A rubber camera lead, 16 mm in diameter, must be held on a sewer carriage so that a pull on it never reaches its plug. The lower half of the grip exists; design the upper half. Datum: the lead's axis.
- Lower half: 32 mm long, flat top 0.3 mm below the axis, four M4 threads, 7.5 mm deep, at 20 mm along by 25 mm across.
- The halves should end 0.6 mm apart, with the lead squeezed between them.
- Both lie between two frame walls, 34 mm apart.
- On top stands a round guard post, 16 mm in diameter, on a flat 20 mm above the axis. An M5 screw in its middle reaches 7 mm down.
- The four M4 x 16 screws must stay reachable beside the post.
- Pull on the lead: up to 160 N.
- Grit, sewage, water jets. 30 a year.

The pull has to go into soft rubber, so shape must help friction. The trough has the lead's own 8 mm radius but is set 0.9 mm toward the lower half, which presses the rubber down by that much. Three cross grooves, 4 mm wide and 17 mm in diameter, give the squeezed rubber somewhere to swell into and catch. The holding force is to be tested.

The block is 33.4 mm wide, 0.3 mm clear of each wall, and 32 long. The screws have little room: 1.75 mm remains between their holes and the grooves. Outside, the 7.5 mm counterbores leave only a thin skin and break out through the 3 mm top chamfers; that skin carries nothing. The counterbores are 9.5 mm deep, so the heads lie sunk beside the post.

The post's M5 thread runs down into the trough. Stainless 304, milled from a block on end, suits the sewage and the small number.

The part in FreeCAD (millimetres):

```python
"""Grip cap."""

import FreeCAD as App
import Part
from FreeCAD import Vector

X = Vector(1, 0, 0)
Z = Vector(0, 0, 1)
SIDES = (-1, 1)
CLEAR = {2: 2.2, 3: 3.4, 4: 4.5, 5: 5.5, 6: 6.6, 8: 9, 10: 11}  # ISO 273 medium, but fine for M2
SPINE_W = 34
GRIP_LONG = 32
GRIP_GAP = 0.6
GRIP_SCREWS = (20, 25)
POST_SEAT = 20
LEAD_D = 16

GRIP_W, GRIP_TOP, GRIP_SUNK = SPINE_W - 0.6, POST_SEAT, 9.5
GRIP_CHAMFER, GRIP_SQUEEZE = 3, 0.9
GRIP_GROOVE_D, GRIP_GROOVE_W, GRIP_GROOVE_XS = 17, 4, (-9, 0, 9)  # the squeezed rubber swells into them
GRIP_SPOTS = [(u * GRIP_SCREWS[0] / 2, v * GRIP_SCREWS[1] / 2) for u in SIDES for v in SIDES]


def drilled(x, y, d, depth):
    return Part.makeCylinder(d / 2, depth, Vector(x, y, GRIP_TOP), -Z)


def grip_section():
    x, y, low, c = -GRIP_LONG / 2, GRIP_W / 2, GRIP_GAP / 2, GRIP_CHAMFER
    points = [
        Vector(x, -y, low),
        Vector(x, y, low),
        Vector(x, y, GRIP_TOP - c),
        Vector(x, y - c, GRIP_TOP),
        Vector(x, -y + c, GRIP_TOP),
        Vector(x, -y, GRIP_TOP - c),
    ]
    return Part.Face(Part.makePolygon(points + points[:1]))


def make_grip_cap():
    cap = grip_section().extrude(X * GRIP_LONG)
    cuts = [Part.makeCylinder(LEAD_D / 2, GRIP_LONG + 2, Vector(-GRIP_LONG / 2 - 1, 0, -GRIP_SQUEEZE), X)]
    for x in GRIP_GROOVE_XS:
        cuts.append(Part.makeCylinder(GRIP_GROOVE_D / 2, GRIP_GROOVE_W, Vector(x - GRIP_GROOVE_W / 2, 0, 0), X))
    for x, y in GRIP_SPOTS:
        cuts.append(drilled(x, y, 7.5, GRIP_SUNK))
        cuts.append(drilled(x, y, CLEAR[4], GRIP_TOP + 1))
    cuts.append(drilled(0, 0, 5, 14.5))  # M5 thread, open into the lead's bore
    for tool in cuts:
        cap = cap.cut(tool)
    return cap.removeSplitter()


result = make_grip_cap()
Part.show(result)
```
